Pulling a freezer's handle bar turns two of these parts, and each drives a pusher that lifts the door off its magnetic seal. Positions are from the upright pin it turns on, seen from above.

- Pin: 5 mm across, in a housing with 36 mm of height inside.
- Bar: 27 x 15 mm, upright, its centre 32 mm toward the door's middle. Its rear face is 7 mm nearer the door than the pin, and its front 8 mm farther. It is held by an M5 screw from behind.
- Pusher: its flat tab is met 14 mm toward the door's edge and 8 mm toward the door. Push it 7.1 mm in a 35° swing.
- At rest, the lever leans on the housing's front wall, about 5.4 mm in front of the pin.
- Keep within 18 mm of the pin on the edge side, where the pusher's leg runs.
- Opening takes at most 80 N. Design for 150 N on the bar over one lever.
- 6,000 a year are needed.

Every feature except the screw's hole shows in the plan view, so the lever is a slice of one aluminium extrusion. It is sawn 34.6 mm high, which leaves 0.7 mm above and below at the housing's mouth.

The bar acts 32 mm from the pin and the nose 14 mm, so the push starts at 32 / 14 = 2.3 times the pull. The nose is rounded to 3 mm because it slides on the pusher's flat tab as it turns. A heel beside it rests on the housing's front wall and sets the closed position.

The long arm is 15 mm thick and then steps back to a 6 mm seat. The bar lies in this step with its front flush. A 5.5 mm hole takes its screw.

The seat is the weakest section. With 150 N acting 13.5 mm from the step, the stress is 2,025 N mm / (34.6 x 6² / 6 mm³) = 10 MPa, low for 6063-T6. The pin's hole is reamed to 5.1 mm.

The model, in build123d:

```python
"""Handle lever, seen from above. The origin is the door's front left corner, at the lever's mid-height, and the pin is at FULCRUM.
x runs toward the door's middle and y toward the door."""

from build123d import *

X, Y, Z = Vector(1, 0, 0), Vector(0, 1, 0), Vector(0, 0, 1)
CUT = Mode.SUBTRACT
ARM_H = 40
BAR_X = 50
BAR_W = 27
BAR_T = 15
REACH = 45
FULCRUM = Vector(18, -37, 0)
NOSE = Vector(4, -32, 0)
NOSE_R = 3


def seat(at, out):
    """The place of a piece whose z axis points along out."""
    return Plane(Vector(at), x_dir=Y if abs(out.X) == 1 else X - out * out.X, z_dir=out).location


def pins(starts, way, d, length, mode=Mode.ADD):
    with Locations(*[seat(at, way) for at in starts]):
        Cylinder(d / 2, length, align=(Align.CENTER, Align.CENTER, Align.MIN), mode=mode)


def holes(places, axis, d, reach=8):
    pins([Vector(at) - axis * reach for at in places], axis, d, 2 * reach, CUT)


seat_y, bar = BAR_T - REACH, BAR_X - BAR_W / 2
with BuildPart() as lever:
    with BuildSketch() as section:
        with Locations(FULCRUM):
            Circle(REACH + FULCRUM.Y)
        with Locations(NOSE):
            Circle(NOSE_R)
        heel = 2.6 - REACH  # rests against the front wall of the base
        Polygon((NOSE.X - NOSE_R, NOSE.Y), (NOSE.X - NOSE_R, heel), (NOSE.X + 2, heel), (FULCRUM.X, heel + 2), (FULCRUM.X, NOSE.Y),
                (NOSE.X, NOSE.Y + 2), align=None)
        Polygon((FULCRUM.X, -REACH), (bar, -REACH), (bar, seat_y), (BAR_X + 10, seat_y), (BAR_X + 10, seat_y + 6), (bar - 6, seat_y + 6),
                (FULCRUM.X, seat_y), align=None)
        fillet(section.vertices().group_by(Axis.X)[-1], 1.5)
    extrude(amount=ARM_H / 2 - 2.7, both=True)
    holes([FULCRUM], Z, 5.1, ARM_H)
    holes([(BAR_X, seat_y, 0)], Y, 5.5)

result = lever.part
```
